In a hydraulic valve, pump oil enters the feed gallery through a load check. Design its moving element, which must stop a load from sinking when the pump's pressure is lower. 2,000 a year.

Positions are along the axis from the seat, positive downstream:
- Seat: the sharp edge of a 15 mm hole in cast iron, at 0.
- A fixed 9.95 mm tube runs through the seat on the same axis, from -4 to +14.5. There a 12 mm shoulder begins, which can serve as a stop.
- A retaining ring on the tube, 10.8 mm across, reaches up to -2.1.
- Room round the element: 18 mm bore to +2, then a 22 mm chamber. It is fitted through an 18 mm bore.
- Closing spring: 12.7 mm inside, 14.5 mm outside, from +3 to +24 when closed, with about 6.5 N.
- Flow 80 L/min; back pressure up to 250 bar with none at the pump.
- Mineral oil, -20 to +80 °C, filtered to 10 microns.

With a tube through the middle of the seat, the check becomes a ring that slides on the tube. It is turned from 42CrMo4, hardened to 50 HRC and ground, as it strikes its seat and rubs on the tube.

A 90° cone, from 13 to 17.5 mm across, meets the seat's edge in a line at 15 mm. The 17.5 mm head passes the 18 mm bore. Its back lies at +3 and carries the spring.

Behind it, a 12.4 mm sleeve guides the ring and fits inside the spring. It ends at +11, so the shoulder stops it after 3.5 mm. That opens π x 14 x 2.69 = 118 mm² under the cone, more than the 99 mm² between tube and seat hole.

The ring's seal on the tube lies in the head, so a load's 250 bar stands inside the sleeve as well as round it. The 1.2 mm wall sees only an even 25 N/mm² of compression.

The 10 mm bore has 0.05 mm of play. Centred, that is 0.025 mm a side, which passes 10 micron particles. But without a seal it leaks too much to hold a load. At 250 bar, along the bore's 12 mm and with hot oil of 0.01 Pa s, it passes π x 10 x 0.025³ x 25 / (12 x 10⁻⁸ x 12) = 8,500 mm³/s, or 0.5 L/min, and a 50 mm cylinder sinks by 4 mm a second.

So the bore has a groove for a hard O-ring, 10 x 1 mm, that seals on the tube. The groove, 11.7 mm across and 1.4 mm wide, lies inside the head from 0 to +1.4 and squeezes the O-ring by 1 - (11.7 - 9.95) / 2 = 0.125 mm. At 250 bar the O-ring presses on the 1 mm lip in front of it with 25 x π/4 x (11.7² - 10²) = 724 N. That is 724 / (π x 11.7 x 1) = 20 N/mm² in shear, low for this steel. Less play instead won't do: at 0.02 mm the cylinder still sinks by 0.3 mm a second, and the cone needs the play to find its seat. The O-ring's drag must stay below the spring's 6.5 N, also at -20 °C. That and load holding are still to be tested.

The tube's designer is asked for a finish of Ra 0.4 µm from 0 to +4.9, where the O-ring slides, and for edges rounded by 0.1 mm on the retaining ring's groove, which the O-ring passes when it is fitted.

The part in build123d (millimetres):

```python
"""Check poppet. A ring that slides on the fixed tube through its seat. Z = 0 where the cone meets its seat."""

from build123d import *

CHECK_SEAT_D = 15
GUIDE_D = 10
CHECK_D = 17.5
CHECK_HEAD = 3
CHECK_SLEEVE = 12.4
CHECK_L = 11
CHECK_GROOVE_D = 11.7  # for a hard O-ring, 10 x 1 mm, that seals on the tube
CHECK_GROOVE_W = 1.4
LOW = (Align.CENTER, Align.CENTER, Align.MIN)
CUT = Mode.SUBTRACT


def turned(outline, mode=Mode.ADD):
    """Revolves an outline of (diameter, z) about Z."""
    points = [(0, outline[0][1]), *((d / 2, z) for d, z in outline), (0, outline[-1][1])]
    with BuildSketch(Plane.XZ) as half:
        Polygon(*dict.fromkeys(points), align=None)
    revolve(half.sketch, Axis.Z, mode=mode)


def rod(d, start, end, plane=Plane.XY, mode=Mode.ADD):
    with Locations(plane.offset(min(start, end))):
        Cylinder(d / 2, abs(end - start), align=LOW, mode=mode)


CHECK_CONE = [(d, (d - CHECK_SEAT_D) / 2) for d in (CHECK_SEAT_D - 2, CHECK_D)]
CHECK_BACK = [(CHECK_D, CHECK_HEAD), (CHECK_SLEEVE, CHECK_HEAD), (CHECK_SLEEVE, CHECK_L)]

with BuildPart() as part:
    turned(CHECK_CONE + CHECK_BACK)
    rod(GUIDE_D, -CHECK_L, CHECK_L, mode=CUT)
    rod(CHECK_GROOVE_D, 0, CHECK_GROOVE_W, mode=CUT)

result = part.part
```
